The fixed bearing of a small ball screw must be locked into its housing. This part clamps the bearing's stationary outer ring. Distances run outward from the bearing's face.

- Outer ring: 17 mm outside. Its flat face is free between diameters 14 and 16.4.
- Housing: 19 mm bore from 0, with an M20 x 1 thread from 2 to 9.5. A motor spigot may sit at 9.5, so nothing may stand beyond.
- A lock nut, 13.6 mm across and 9 long, turns with the screw inside this part at up to 3,000 rpm and must not touch it.
- Thrust: 320 N, pushing outward.
- It is tightened from outside with a pin spanner, before the lock nut goes in.
- Need: 1,000 a year.

Between a turning nut of 13.6 mm and a thread of 20 mm there is room for a slim ring only. Steel keeps it stiff there, and free-cutting 11SMnPb30 turns cleanly to a fine thread.

The bore is 14.4 mm, 0.4 mm clear of the nut all round. A plain nose of 16.8 mm, 3.5 long, reaches past the start of the housing thread and presses on the outer ring alone. After its 0.3 mm chamfer the contact is 14.4 to 16.2 mm across, about 43 mm², so the thrust gives 320 / 43 = 7 MPa.

The M20 x 1 thread is 5.5 mm long. In all the ring measures 9 mm and ends 0.5 mm below the motor spigot.

Four round notches for the spanner, 2.5 mm across and 2 deep, open into the bore at the outer end. They stay well away from the clamping face.

CAD program (build123d, mm):

```python
"""Bearing ring."""

from build123d import *

EDGE = 0.3
RING_PITCH = 1
NOTCH_D, NOTCH_DEEP = 2.5, 2  # for a pin spanner
FIXED = (6, 17, 6)  # angular contact bearing 706
BEARING_RING_D, BEARING_RING_BORE, BEARING_RING_NOSE, LOCK_L = 20, 14.4, 3.5, 9
UP = (Align.CENTER, Align.CENTER, Align.MIN)
DOWN = (Align.CENTER, Align.CENTER, Align.MAX)


def bore(d, depth, lead_in=0):
    """A blind hole below each current place."""
    Cylinder(d / 2, depth, align=DOWN, mode=Mode.SUBTRACT)
    if lead_in:
        Cone(d / 2, d / 2 + lead_in, lead_in, align=DOWN, mode=Mode.SUBTRACT)


def threaded_ring(d, thread, nose, length, inner):
    """A ring with a plain nose on z = 0, a thread above it and four spanner notches."""
    with BuildPart() as ring:
        Cylinder(nose / 2, length, align=UP)
        with Locations((0, 0, length)):
            Cylinder(d / 2, thread, align=DOWN)
        chamfer(ring.edges().filter_by(GeomType.CIRCLE).group_by(SortBy.RADIUS)[-1], 0.55 * RING_PITCH)
        chamfer(ring.edges().sort_by(Axis.Z)[0], EDGE)
        Hole(inner / 2)
        with Locations((0, 0, length)):
            with PolarLocations(inner / 2, 4):
                bore(NOTCH_D, NOTCH_DEEP)
    return ring.part


BEARING_RING = (BEARING_RING_D, LOCK_L - BEARING_RING_NOSE, FIXED[1] - 0.2, LOCK_L, BEARING_RING_BORE)

result = threaded_ring(*BEARING_RING)
```
